A four-pole induction motor's rotor core is a stack of these sheets, 145 mm long, shrunk onto a 48 mm shaft. It turns at up to 6,000 rpm inside a stator with a 110 mm bore and 36 slots, and gives up to 52 N·m. Aluminium is cast through the stack to form the bars, and end rings between radius 33 and 54 mm join them. The shaft bends by about 0.01 mm under load. The yearly need is 580,000 sheets.

More than half a million identical sheets call for a progressive die: it punches the slots, then the bore, and blanks the outside. The strip is M400-50A electrical steel, 0.5 mm thick, which keeps eddy currents small.

The outside is 109.2 mm, for a gap of 0.4 mm: small enough to save magnetising current, and forty times the shaft's bending. There are 28 slots, not 36, so that rotor and stator teeth never all line up at once.

Each slot widens outward from 2.4 to 5.6 mm. The teeth between them therefore stay about 5.5 to 6 mm wide, and the flux is not choked at one radius. A neck 1.2 mm wide opens each slot to the gap, and its shoulders hold the cast bar against centrifugal force. From the slots' floor to the bore 11 mm of iron remains.

CAD program (CadQuery, mm):

```python
"""Rotor lamination."""

import cadquery as cq

SHEET = 0.5
STATOR_BORE_D, AIR_GAP = 110, 0.4
ROTOR_SLOTS = 28
ROTOR_SLOT = [(35, 1.2), (52, 2.8), (53.6, 0.6), (55.5, 0.6)]
SLOT_BOTTOM_R, SLOT_SHOULDER_R = 1, 1.5
ROTOR_D = STATOR_BORE_D - 2 * AIR_GAP  # punched to size; the maker skims the finished rotor between centres
CORE_D = 48


def mirrored(half):
    return half + [(x, -y) for x, y in half[::-1]]


slot = (
    cq.Workplane("XY")
    .polyline(mirrored(ROTOR_SLOT))
    .close()
    .extrude(SHEET)
    .edges("|Z and <X")
    .fillet(SLOT_BOTTOM_R)
    .edges("|Z and (>Y or <Y)")
    .fillet(SLOT_SHOULDER_R)
)

lamination = (
    cq.Workplane("XY")
    .circle(ROTOR_D / 2)
    .circle(CORE_D / 2)
    .extrude(SHEET)
    .polarArray(0, 0, 360, ROTOR_SLOTS)
    .eachpoint(lambda loc: slot.val().moved(loc), combine="cut")
)

result = lamination
```
